When a gripper's two jaws part, a gap opens between them and exposes a greased wedge. A cover must keep dust out. Sizes in mm from the centre of the body's flat underside.
- Gap: 12 wide, 13 long with the jaws open.
- Threads: four M2.5 at (±6.5, ±10.3), each with a 90° countersink 6.2 across.
- Screws: countersunk, heads 5.6 across.
- The jaws slide past 0.4 above the underside, and the wedge comes down to 0.35 above it.
- The finger faces lie 1.0 below the underside and start at x ±10.3 when closed. Nothing may stand below them.
- No load beyond careless handling; dry indoor air.
- 3,000 a year.

There is 1 mm of height for cover and screw heads together, and a countersunk M2.5 head is 1.55 mm deep. A plain plate can't hide it. I use 0.6 mm stainless 304 sheet and press a 90 degree dimple at each hole. The dimples nest in the body's countersinks, the heads lie flush in them, and the cover stays 0.4 mm above the finger faces.

The blank is laser-cut, 19.6 × 28 mm with rounded corners. The length leaves 0.5 mm to each finger face when the jaws are closed and still overlaps the gap by more than 3 mm at each end when they are open. The width reaches past the screws on both sides.

The inner face is flat between the dimples, so it keeps clear of the jaws and wedge. Stainless needs no coat that could chip into the grease.

The model, in CadQuery:

```python
"""Centre cover. The origin is the middle of its outer face, 0.6 below the body's underside; +z points into the body."""

from math import radians, tan
import cadquery as cq

COVER = (19.6, 28, 3.3)
COVER_T, DIMPLE_D = 0.6, 5.6
DIMPLE_H, COVER_HOLE_D = 1.2, 3.2
COVER_X, COVER_Y = 6.5, 10.3
COVER_SPOTS = [(i * COVER_X, j * COVER_Y) for i, j in ((-1, -1), (1, -1), (1, 1), (-1, 1))]


def dimples(z):
    """The four 90 degree cones that rise from the face of the cover at z."""
    radius = DIMPLE_D / 2 + z * tan(radians(22.5))
    cone = cq.Solid.makeCone(radius, radius - DIMPLE_H, DIMPLE_H)
    return (
        cq.Workplane("XY", origin=(0, 0, z))
        .pushPoints(COVER_SPOTS)
        .eachpoint(lambda loc: cone.moved(loc))
    )


length, width, corner = COVER

cover = (
    cq.Workplane("XY")
    .rect(length, width)
    .extrude(COVER_T)
    .edges("|Z")
    .fillet(corner)
    .union(dimples(COVER_T))
    .cut(dimples(0))
)

result = (
    cover.pushPoints(COVER_SPOTS)
    .circle(COVER_HOLE_D / 2)
    .cutBlind(COVER_T + DIMPLE_H)
)
```
